We need the member that ties the two front legs of a child's chair together at the top and holds up the front of the seat. The legs are round, 34 mm across, and their facing surfaces are 246 mm apart at the nearest. Each has a blind socket, 15 mm across (up to 15.11) and 21 mm deep, and the two sockets share one level axis. Take that axis as the datum.

The leg tops are 16 mm above it. The seat's front board lies flat on them and must also rest on this member along its length. In the worst case an adult perches on the front edge and puts 1,000 N on it, spread along the span. The chair lives in heated rooms. We build 2,000 chairs a year, with one of these in each.

The seat board needs a flat bearing 16 mm above the sockets, so this is a rectangular beech rail and not a dowel. It is 18 mm wide and 24 mm tall, sawn from planed strip with 1 mm edge radii. It reaches 16 mm above the tenon axis and 8 mm below, which just covers the tenon's 7.5 mm radius.

The tenons are turned in off-centre jaws. They are 14.95 mm across and 20 mm long, which leaves 1 mm at the bottom of the socket for glue. A 1 mm chamfer leads them in.

With rigid ends, the spread load gives 1,000 × 246 / 12 = 20.5 N m at each tenon. On 328 mm³ that is 63 MPa, against about 105 for beech. The tenons are the weak section: with free ends, the middle of the rail sees only 18 MPa. The round tenons let the rail be turned flush with the leg tops before the glue sets.

The model, in FreeCAD:

```python
"""Front rail."""

import FreeCAD as App
import Part
from FreeCAD import Vector

LEG_D = 34
FRONT_PITCH = 280  # between the front legs' axes
SOCKET_D = 15
TENON_D = SOCKET_D - 0.05  # play for the glue
TENON_L = 20
TENON_CHAMFER = 1  # leads each tenon into its socket
RAIL_W = 18
RAIL_H = 24
RAIL_R = 1
TENON_DROP = 4  # the tenons lie low, which leaves wood over the sockets in the leg tops
FRONT_SPAN = FRONT_PITCH - LEG_D  # from shoulder to shoulder


def tenoned_core(span):
    """Both round tenons of the rail, in one piece along x."""
    length = span + 2 * TENON_L
    core = Part.makeCylinder(
        TENON_D / 2, length, Vector(-length / 2, 0, 0), Vector(1, 0, 0)
    )
    rims = [e for e in core.Edges if isinstance(e.Curve, Part.Circle)]
    return core.makeChamfer(TENON_CHAMFER, rims)


span = FRONT_SPAN

rail = Part.makeBox(
    span,
    RAIL_W,
    RAIL_H,
    Vector(-span / 2, -RAIL_W / 2, TENON_DROP - RAIL_H / 2),
)
long_edges = [e for e in rail.Edges if abs(e.tangentAt(e.FirstParameter).x) > 0.99]
rail = rail.makeFillet(RAIL_R, long_edges)

result = rail.fuse(tenoned_core(span))
Part.show(result)
```
